- The main block of a small wooden push car. A child grips it from above, so it may be at most 50 mm across and 80 g.
- Datum: middle of the nose's lower edge; x to the car's left, y rearward, z up.
- Four plain maple shanks, 8.9 mm across, carry the road wheels. Their axes run along x at y = 14 and 87, z = 9. Their ends must seat at x = ±4, and the wheels rub on side faces at x = ±22.
- A fifth shank for the spare runs along y at x = −6.5, z = 23.5. It seats at y = 90, and its wheel rubs on a face at y = 108.
- A driver with a round 14.9 mm foot stands at x = 9.5, y = 60.5, underside at z = 12. He is hidden up to z = 22 and open to view from both sides above that.
- Shanks and driver stay in for good, against 90 N pulls and 0.34 N m twists. One road wheel can carry 100 N.
- Indoor use, with spills. 5,000 a year.

The 80 g limit rules out maple: a block of about 135 cm³ would weigh 95 g. Pine makes it 68 g, with the grain along the car.

The blank is sawn, then routed to its side profile. The cockpit is a round hollow right across, 10 mm deep, so the same pass cuts it and the driver shows from both sides. Outer edges but the cockpit's lips are rounded 1.5 to 2 mm for the hand.

The shanks are glued into 9 mm holes, 18 mm deep, whose flat floors set how far each one goes in. A 5 mm well behind each floor takes surplus glue, so that the shank can seat. Each joint offers about 490 mm², or 0.18 MPa at 90 N.

The driver's socket is 15 mm across, with 5 mm of pine left to the side face. The thinnest wood is the 4 mm above the spare's hole. Sideways pulls and the 100 N need testing.

The model, in CadQuery:

```python
"""Body."""

import cadquery as cq

PEG_HOLE = 9
PEG_GRIP = 2 * PEG_HOLE  # glued length; the peg bottoms there, which sets the wheel's side play
BODY_W = 44
BODY_L = 108
BODY_H = 32
CORNER_R = 2
EDGE_R = 1.5
COCKPIT_Y = 60.5
COCKPIT_R = 13.5
COCKPIT_DEPTH = 10
AXLE_Z = 9
FRONT_AXLE_Y = 14
WHEELBASE = 73
DRIVER_X = 9.5
SOCKET_D = 15
SOCKET_Z = 12  # the socket's floor
SPARE_X = -6.5  # the spare hangs on the side away from the driver
SPARE_Z = 23.5
WELL_D = 5  # a well behind each peg takes the surplus glue
WELL_DEPTH = 5
AXLE_YS = (FRONT_AXLE_Y, FRONT_AXLE_Y + WHEELBASE)


def body_profile():
    """The body's side view, with the cockpit's round hollow, whose lips are only broken in the tumbler."""
    return (
        cq.Sketch()
        .push([(BODY_L / 2, BODY_H / 2)])
        .rect(BODY_L, BODY_H)  # flat underside and upright tail
        .reset()
        .vertices()
        .fillet(CORNER_R)
        .reset()
        .push([(COCKPIT_Y, BODY_H - COCKPIT_DEPTH + COCKPIT_R)])
        .circle(COCKPIT_R, mode="s")
        .reset()
    )


def peg_seats():
    """The mouths of the five peg holes on the body, z outward: front wheels, rear wheels, spare."""
    sides = [cq.Plane((side * BODY_W / 2, y, AXLE_Z), (0, 1, 0), (side, 0, 0)) for y in AXLE_YS for side in (-1, 1)]
    return [*sides, cq.Plane((SPARE_X, BODY_L, SPARE_Z), (1, 0, 0), (0, 1, 0))]  # the spare has the same peg


body = (
    cq.Workplane("YZ", origin=(-BODY_W / 2, 0, 0))
    .placeSketch(body_profile())
    .extrude(BODY_W)
    .faces("|X")
    .edges()
    .fillet(EDGE_R)
)

# Peg holes with their glue wells
for seat in peg_seats():
    body = (
        body.copyWorkplane(cq.Workplane(seat))
        .pushPoints([(0, 0)])
        .cboreHole(WELL_D, PEG_HOLE, PEG_GRIP, depth=PEG_GRIP + WELL_DEPTH)
    )

# Driver's socket
body = (
    body.copyWorkplane(cq.Workplane("XY", origin=(0, 0, BODY_H)))
    .pushPoints([(DRIVER_X, COCKPIT_Y)])
    .hole(SOCKET_D, BODY_H - SOCKET_Z)
)

result = body
```
